Job: foot and end cover for the rear cross tube of a weight bench, one at each end, 8,000 a year.

- The tube is steel, 60 mm outside, sawn square and powder coated.
- Its axis must sit 37 mm above the floor.
- One foot carries up to 1,000 N, and the bench gets dragged across hard floors, which must not be marked.
- It must go on without tools at assembly and stay on when the bench is lifted or pulled.
- Nobody should meet a sharp edge at shin height.

A foot that grips both the tube and the floor wants a soft material, so I mould it in TPE. The 37 mm axis height makes it 74 mm across, tapering to 73 mm at the closed end for the mould.

Solid, the wall would be over 7 mm thick, slow to cool and stiff to push on. Twelve round flutes inside leave ribs roughly 3.5 mm wide at the bore, with about 3.5 mm of skin outside them. The ribs give as the tube enters. They widen outward, though, and each still has a lump about 7 mm thick where it meets the skin. The flutes save material and ease the push, but the cooling time must still be set for those lumps.

The bore is 58.8 mm at its closed end, 1.2 mm under the tube, and opens to 60.8 mm at the mouth so that the tube finds its way in. It holds 36 mm of tube. The end wall is 4 mm thick, and its outer edge is rounded to 4 mm.

The part in OpenSCAD (millimetres):

```openscad
/* Rear cap. Round outside; ribs inside grip the tube. */

$fn = 96;

FOOT_TUBE = [60, 1.5];
STRETCH = 1.2;
CAP_D = 74;
CAP_LENGTH = 40;
CAP_END = 4;
CAP_SIDES = 12;
CAP_FILLET = 4;

eps = 0.01;

// A solid of revolution about z from [radius, z] corners.
module turned(profile) {
    rotate_extrude() polygon(profile);
}

module cap_bore() {
    bore = (FOOT_TUBE[0] - STRETCH) / 2;
    rim = CAP_END - CAP_LENGTH;
    turned([
        [0, 0],
        [bore, 0],
        [bore + 0.35, rim + 2],
        [bore + 1, rim],
        [bore + 1, rim - eps],
        [0, rim - eps],
    ]);
}

// Hangs down from z = 0, widening towards the rim.
module flute() {
    mirror([0, 0, 1])
        cylinder(h = CAP_LENGTH - CAP_END + eps, r1 = 6.1, r2 = 6.5);
}

module flutes() {
    for (i = [0 : CAP_SIDES - 1])
        rotate(i * 360 / CAP_SIDES)
            translate([FOOT_TUBE[0] / 2 - 3, 0, 0])
                flute();
}

module cap_body() {
    draft = atan(0.5 / CAP_LENGTH);
    steps = $fn / 4;
    // Centre of the fillet, tangent to the end face and the drafted side.
    fillet_x = CAP_D / 2 - 0.5 + CAP_FILLET * tan(draft) - CAP_FILLET / cos(draft);
    fillet_z = CAP_END - CAP_FILLET;
    turned(concat(
        [[0, CAP_END - CAP_LENGTH], [CAP_D / 2, CAP_END - CAP_LENGTH]],
        [for (i = [0 : steps])
            let (a = draft + (90 - draft) * i / steps)
            [fillet_x + CAP_FILLET * cos(a), fillet_z + CAP_FILLET * sin(a)]],
        [[0, CAP_END]]
    ));
}

module cap() {
    difference() {
        cap_body();
        flutes();
        cap_bore();
    }
}

cap();
```
